Technicians open this at the end of a robot's cabinet to reach the control box. Datum is the middle of the opening, seen from outside.

The opening is 370 wide and 530 high, in a frame of square tube, and the door is to lie flush in it. On the right, two butt hinges have their pins 184 mm from the middle, at heights ±165. Each has two M4 screws for the door, 16 mm in from the pin and 30 mm apart. On the left a strike reaches 24 mm into the opening at height 162, behind the door. The lever lock has an M20 barrel with flats 18 mm apart, and its cam reaches 38 mm from the barrel's centre. No other fixing holds the door, and a technician may lean on it. One per robot, 200 a year.

Held only at two hinges and a lock, the sheet has to be stiff by itself, so I take 2 mm DC01. That alone is not enough at the lower left corner: with nothing behind it, a push of only 50 N there twists the sheet in by some 35 mm, and a technician who leans on it pushes several times harder. So I ask the frame's designer for a 24 x 5 mm steel flat behind it, welded to the left post in line with the strike, from the strike down to height -255. The door closes against this flat as it does against the strike, and is not fit to lean on without it. The sheet stays flat, as a folded rim would have to be fitted round hinges and strike. It weighs 3 kg. Laser cut, brushed and powder coated.

The outline is 366 x 526 mm, which leaves a 2 mm gap all round, with 3 mm corners.

The lock sits 137 mm left of the middle, 48 mm from the opening's edge. Its cam then overlaps the strike by 14 mm and stops 10 mm short of the post. The hole copies the barrel, 20.4 mm round with flats 18.4 apart; in a plain round hole the lock would turn with its lever.

The four hinge holes are 5 mm for M4 screws. That half millimetre each way lets the door be set evenly in its gap before the nuts are tightened.

The model, in FreeCAD:

```python
"""Door."""

import math

import FreeCAD as App
import Part
from FreeCAD import Vector

CAB_W = 450
CAB_Z = 355
DECK_Z, DECK_T = 965, 15
TUBE = 40
TOP_TUBE = 25
DOOR_T = 2
PANEL_GAP = 2
LOCK_Z = 822
LOCK_Y = -137
LOCK_THREAD = 20
LOCK_FLATS = 18
HINGE_Z = (495, 825)
HINGE_HOLES = (16, 15)
FRAME_TOP = DECK_Z - DECK_T
OPENING_Z0, OPENING_Z1 = CAB_Z + TUBE, FRAME_TOP - TOP_TUBE
OPENING_W = CAB_W - 2 * TUBE
OPENING_H = OPENING_Z1 - OPENING_Z0


def holes(points, d, z0, z1):
    """Cylinders of diameter d from z0 to z1, to cut as holes."""
    return [Part.makeCylinder(d / 2, abs(z1 - z0), Vector(x, y, min(z0, z1))) for x, y in points]


def block(x, y, z, r=0):
    """A box between the given pairs of coordinates, its upright edges rounded by r."""
    height = abs(z[1] - z[0])
    box = Part.makeBox(abs(x[1] - x[0]), abs(y[1] - y[0]), height, Vector(min(x), min(y), min(z)))
    if r:
        upright = [e for e in box.Edges if abs(e.BoundBox.ZLength - height) < 0.01]
        box = box.makeFillet(r, upright)
    return box


def both(size):
    return -size / 2, size / 2


OPENING_Z = (OPENING_Z0 + OPENING_Z1) / 2


def panel(width, t):
    """A panel for an opening of that width, seen from outside; its inner face is z = 0."""
    return block(both(width - 2 * PANEL_GAP), both(OPENING_H - 2 * PANEL_GAP), (0, t), 3)


HINGE_Y = OPENING_W / 2 - PANEL_GAP / 2
DOOR_SCREWS = [(HINGE_Y - HINGE_HOLES[0], z + way * HINGE_HOLES[1] - OPENING_Z) for z in HINGE_Z for way in (-1, 1)]


def lock_section(play=0):
    """The lock's barrel: two flats keep it from turning in the door."""
    r = (LOCK_THREAD + play) / 2
    x = (LOCK_FLATS + play) / 2
    y = math.sqrt(r**2 - x**2)
    edges = [
        Part.LineSegment(Vector(x, -y, 0), Vector(x, y, 0)).toShape(),
        Part.Arc(Vector(x, y, 0), Vector(0, r, 0), Vector(-x, y, 0)).toShape(),
        Part.LineSegment(Vector(-x, y, 0), Vector(-x, -y, 0)).toShape(),
        Part.Arc(Vector(-x, -y, 0), Vector(0, -r, 0), Vector(x, -y, 0)).toShape(),
    ]
    return Part.Face(Part.Wire(edges))


door = panel(OPENING_W, DOOR_T)
door = door.cut(holes(DOOR_SCREWS, 5, 0, DOOR_T))  # wide, so that the door can be set in its opening
lock = lock_section(0.4).translated(Vector(LOCK_Y, LOCK_Z - OPENING_Z, 0))
door = door.cut(lock.extrude(Vector(0, 0, DOOR_T)))

result = door
Part.show(result)
```
